Each of a machine's three screw axes needs its servo held in line with the screw; that makes 180 of these a year. Datum: the screw's axis where it crosses the end face of the axis base, in mm.

- The base's underside is 31 below the axis. On two of the axes, the flat face that it is bolted to runs on under the motor. At the base's end, two ribs on a wider flange span 124 and reach 8 below the axis.
- In that end, 19 below the axis: M5 threads at ±41 and two 6 mm dowels at ±54, standing out 10. Their distance may vary by 0.1.
- Motor: 60 square flange, 50 pilot, four M5 screws on a 70 circle at 45°, entering from the motor side.
- The motor's shaft is 30 long and must reach at least 15 into the base to fill its coupling.
- A cover passes 34 above the axis.
- Peak torque is 3.8 N m; the motor weighs up to 1.7 kg, and one axis stands upright.

The shaft sets the upper limit on thickness: 30 − 15 = 15 mm. The dowels set the lower one at 10 mm. I choose 12 mm, which swallows the dowels, leaves 18 mm of shaft in the base and lets the motor's M5 screws hold by 9 mm of thread.

The plate is milled from 6061-T6 and anodised. Pilot bore and dowel holes are cut in one set-up, since their relation is what lines up motor and screw. One dowel gets a reamed 6 mm hole. The other gets a slot, 8 × 6 mm, pointing at the first, so 0.1 mm of scatter can't bind it.

Peak torque loads the dowels with only 3.8/0.108 = 35 N. The outline is as wide as the base's ribs at the foot, then slopes in to 64 mm at the top. It ends 30.5 mm above the axis, 3.5 mm under the cover.

The foot ends 30.5 mm below the axis, 0.5 mm short of the base's underside. On two axes the face under the base runs on under the plate too, so with a foot at the full 31 mm, a plate that comes out slightly low lifts the base off its seat. At 30.5 mm the foot still backs the whole motor flange, which ends at 30 mm.

The model, in build123d:

```python
"""Motor plate."""

from math import cos, radians, tan
from build123d import *

LEFT = (-1, 0, 0)
RIGHT = (1, 0, 0)
CLEAR = {3: 3.4, 4: 4.5, 5: 5.5, 6: 6.6, 8: 9, 10: 11}
DOWEL_SLOT = (8, 6)  # H7 across; along the line of two dowels it takes up the scatter of their distance
LEAD_IN = 0.5
AXIS_Z = 31
RIB_H = 23
RIB_OUT = 62
FOOT_GAP = 0.5  # keeps the foot off the face that the base is bolted to
MOTOR_PLATE_T, MOTOR_PILOT, MOTOR_PCD, PLATE_SCREW_Y, PLATE_DOWEL_Y, PLATE_SCREW_Z = 12, 50, 70, 41, 54, 12  # 60 mm servo flange


def both(value):
    return (-value, value)


def grid(xs, ys, zs):
    """Every point that the coordinates give; each is one number or several."""
    xs, ys, zs = (v if isinstance(v, (tuple, list, range)) else (v,) for v in (xs, ys, zs))
    return [(x, y, z) for x in xs for y in ys for z in zs]


def on_circle(pcd):
    """Coordinates of four holes at 45 degrees on a pitch circle."""
    return both(pcd / 2 * cos(radians(45)))


def boss(d, points, way, length, mode=Mode.ADD):
    with Locations(*[Plane(p, z_dir=way) for p in points]):
        Cylinder(d / 2, length, align=(Align.CENTER, Align.CENTER, Align.MIN), mode=mode)


def drill(d, points, way, depth):
    boss(d, points, way, depth, Mode.SUBTRACT)


def countersink(d, mouth, points, way, depth):
    drill(d, points, way, depth)
    with Locations(*[Plane(p, z_dir=way) for p in points]):
        Cone(mouth / 2, d / 2, (mouth - d) / 2, align=(Align.CENTER, Align.CENTER, Align.MIN), mode=Mode.SUBTRACT)


def seat(d, points, way, depth):
    """A hole with its lead-in."""
    countersink(d, d + 2 * LEAD_IN, points, way, depth)


def hole_and_slot(points, way, depth):
    """For two dowels: a reamed hole for the first, and for the second a slot that points at it."""
    first, second = points
    drill(DOWEL_SLOT[1], [first], way, depth)
    with BuildSketch(Plane(second, Vector(second) - Vector(first), way)) as slot:
        SlotOverall(*DOWEL_SLOT)
    extrude(slot.sketch, depth, dir=way, mode=Mode.SUBTRACT)


def rounded_path(corners):
    """Lines and tangent arcs through corners (point, radius); call it inside BuildLine."""
    here = corners[0][0]
    for (before, _), (corner, r), (after, _) in zip(corners, corners[1:], corners[2:]):
        into, out = (corner - before).normalized(), (after - corner).normalized()
        half = radians(into.get_angle(out)) / 2
        start = corner - into * r * tan(half)
        Line(here, start)
        here = corner + out * r * tan(half)
        if r:
            ThreePointArc(start, corner + (out - into).normalized() * r * (1 / cos(half) - 1), here)
    Line(here, corners[-1][0])


def outline(plane, corners):
    """A closed sketch through corners (u, v) or (u, v, radius); the first is sharp."""
    with BuildSketch(plane) as shape:
        with BuildLine():
            rounded_path([(Vector(c[:2]), c[2] if len(c) > 2 else 0) for c in [*corners, corners[0]]])
        make_face()
    return shape.sketch


def prism(plane, corners, length, mode=Mode.ADD):
    extrude(outline(plane, corners), length, dir=plane.z_dir, mode=mode)


z = PLATE_SCREW_Z - AXIS_Z
with BuildPart() as p:
    prism(Plane.YZ, [(-RIB_OUT, FOOT_GAP - AXIS_Z), (RIB_OUT, FOOT_GAP - AXIS_Z), (RIB_OUT, RIB_H - AXIS_Z), (32, 30.5), (-32, 30.5), (-RIB_OUT, RIB_H - AXIS_Z)], MOTOR_PLATE_T)
    seat(MOTOR_PILOT, [(MOTOR_PLATE_T, 0, 0)], LEFT, MOTOR_PLATE_T)
    drill(5, grid(0, on_circle(MOTOR_PCD), on_circle(MOTOR_PCD)), RIGHT, MOTOR_PLATE_T)
    drill(CLEAR[5], grid(0, both(PLATE_SCREW_Y), z), RIGHT, MOTOR_PLATE_T)
    hole_and_slot(grid(0, both(PLATE_DOWEL_Y), z), RIGHT, MOTOR_PLATE_T)

result = p.part
```
